Motors sent singly by parcel need their shaft end protected until they are installed. All lengths run from the shaft's tip.

- Shaft: 22 h6, ground, straight for 47 mm, then growing to 25 mm at 48.5 mm
- Key: already fitted, 8 mm wide, from the tip to 36 mm, its top 14 mm from the axis
- Motor face: at 49 mm, with an open recess of 42 mm bore round the shaft that must be shielded from dirt
- Put on and pulled off by hand, with no tool
- Must not scratch the shaft or fall off in transit
- Thrown away after use; 20,000 a year

LDPE is softer than the ground steel and gives enough to be pushed on by hand, so the cap is one injection moulding with 0.9 mm walls.

The sleeve is 22.4 mm at its closed end, free of the shaft. Three small beads along the sleeve stand in to 21.5 mm there and grip the tip by 0.5 mm across. The 0.5° draft eases them toward the open end, so the grip comes only over the last 28 mm or so of the push, and the thin wall bends out at each bead, so a hand is enough. The 1 mm chamfer on the shaft's tip leaves 0.48 mm of the grip, and an LDPE bore of this size varies by about 0.2 mm either way, so the caps grip by about 0.3 to 0.7 mm. Beads that stood in to only 21.88 mm would leave 0.10 mm, less than that spread, and some caps would sit loose and could fall off in transit.

A hollow rib, 9 mm wide inside at its narrow end, passes over the 8 mm key and keeps it covered. At the open end the sleeve widens over 4 mm into a cone 41.5 mm across, which covers all but a narrow ring of the 42 mm recess. The inside is 49.1 mm deep, so when the tip touches the floor the rim is level with the motor's face.

The part in build123d (millimetres):

```python
"""Shaft cap. z = 0 is its closed end."""

import math
from build123d import *

SHAFT_D = 22  # h6


def slope(length, angle):
    return length * math.tan(math.radians(angle))


CAP_L = 50
CAP_WALL = 0.9
CAP_DRAFT = 0.5
CAP_BORE, CAP_GRIP, CAP_BEAD_D = SHAFT_D + 0.4, SHAFT_D - 0.5, 1.6  # at its floor; three beads inside grip the tip, by more than the bore's spread of 0.2 either way
CAP_RIB_W, CAP_RIB_TOP, CAP_RIB_R = 10.8, 19, 2
CAP_SKIRT_D, CAP_SKIRT_H = 41.5, 4


def half_section(points):
    """A closed outline of (radius, z) points, to be revolved about z."""
    with BuildSketch(Plane.XZ) as sketch:
        Polygon(*points, align=None)
    return sketch.sketch


def cap_outline(inset):
    """Sleeve and key rib at the cap's closed end."""
    with BuildSketch() as outline:
        Circle(CAP_BORE / 2 + CAP_WALL - inset)
        RectangleRounded(CAP_RIB_W - 2 * inset, CAP_RIB_TOP - inset, CAP_RIB_R - inset, align=(Align.CENTER, Align.MIN))
        fillet(outline.vertices().filter_by(lambda v: 0 < v.Y < CAP_BORE / 2 + CAP_WALL - inset), 0.7 + inset)
    return outline.sketch


def cap_skirt(inset):
    """The cone that shields the seal recess."""
    r, rim = CAP_BORE / 2, CAP_SKIRT_D / 2
    return half_section([(0, CAP_L - CAP_SKIRT_H + inset), (r, CAP_L - CAP_SKIRT_H + inset), (rim - inset, CAP_L - CAP_WALL + 0.75 * inset), (rim - inset, CAP_L), (0, CAP_L)])


def cap_room():
    with BuildPart() as room:
        grow = slope(CAP_L - CAP_WALL, CAP_DRAFT)
        extrude(Pos(0, 0, CAP_L) * cap_outline(CAP_WALL - grow), amount=CAP_L - CAP_WALL, dir=(0, 0, -1), taper=CAP_DRAFT)
        with BuildSketch(Plane.XY.offset(CAP_WALL)):
            with PolarLocations((CAP_GRIP + CAP_BEAD_D) / 2, 3, 30):
                Circle(CAP_BEAD_D / 2)
        extrude(amount=CAP_L - CAP_WALL, taper=CAP_DRAFT, mode=Mode.SUBTRACT)
        revolve(cap_skirt(CAP_WALL), Axis.Z)
    return room.part


with BuildPart() as cap:
    extrude(Pos(0, 0, CAP_L) * cap_outline(-slope(CAP_L, CAP_DRAFT)), amount=CAP_L, dir=(0, 0, -1), taper=CAP_DRAFT)
    revolve(cap_skirt(0), Axis.Z)
    add(cap_room(), mode=Mode.SUBTRACT)

result = cap.part
```
